- Carries one end of a plank deck in an elevator shaft and keeps the planks from sliding toward the guide rail behind it.
- Datum: middle of the lower back edge; x along the part, y forward, z up.
- Planks: seven, each 235 mm wide and 38 mm thick, side by side. M12 bolts hold the outer two at x = ±723.9 mm, y = 38.1 mm.
- Support: a steel block under the middle, 75 mm wide, from y = 0 to 25.4 mm, with a 3 mm shoulder against the back edge. The joint is permanent.
- Rail nose 11 mm behind the datum; nothing may project backward.
- Load: 5.5 kN spread evenly, or 2.75 kN on one half; four times that without failure.
- Clear length 1850 mm; mass at most 22 kg. Carried by hand.
- Rolled stock is metric and square outside, with a fillet at the root and the inner edges of the toes rounded to about 5 mm, and the part is too long for the shop's mill.
- Quantity: 400 a year.

Each half is a cantilever: 2.75 kN at 419 mm gives 1.15 kN m at the middle. A 75 x 75 x 10 mm angle in S355 takes this at 89 MPa. Four times that is 356 MPa, just over the 355 MPa yield in simple bending. The block backs the angle there; at the block's edge 2.63 kN at 400 mm gives 1.05 kN m, and four times the load gives 325 MPa, 30 MPa under yield; sideways bending and the twist from planks near the toe need a proof load.

The flat leg carries the planks. The upright leg gives the depth and rises 65 mm from the flat leg as a stop, 27 mm above the top of the planks.

At 1676.4 mm long it takes the seven planks, 1645 mm, and weighs 18 kg. It is sawn square from stock and drilled in a jig. The 12.7 mm holes give an M12 bolt 0.7 mm of play, and their edges are 21.8 mm from the upright leg.

All faces stay as rolled. Hands and planks meet the inner edges of the two toes; these are drawn with 8 mm radii, but the rolled 5 mm will do, so nothing needs grinding. The root's fillet is not drawn; real stock brings the part to about 18.5 kg.

The model, in CadQuery:

```python
"""Angle. Origin: middle of the heel. The flat leg points to +y and carries the planks."""

import cadquery as cq

INCH = 25.4
ANGLE_LENGTH = 66 * INCH
LEG = 75
WALL = 10
TOE_R = 8
PLANK_HOLE_D = INCH / 2
PLANK_HOLE_PITCH = 57 * INCH
PLANK_HOLE_GAUGE = 1.5 * INCH  # from the heel
PLANK_HOLES = [(side * PLANK_HOLE_PITCH / 2, PLANK_HOLE_GAUGE) for side in (-1, 1)]

angle = (
    cq.Workplane("YZ")
    .polyline([(0, 0), (LEG, 0), (LEG, WALL), (WALL, WALL), (WALL, LEG), (0, LEG)])
    .close()
    .extrude(ANGLE_LENGTH / 2, both=True)
    .edges("|X")
    .edges(">(0, 1, 1)")  # inner edges of both toes
    .fillet(TOE_R)
    .copyWorkplane(cq.Workplane("XY", origin=(0, 0, WALL)))
    .pushPoints(PLANK_HOLES)
    .hole(PLANK_HOLE_D)
)

result = angle
```
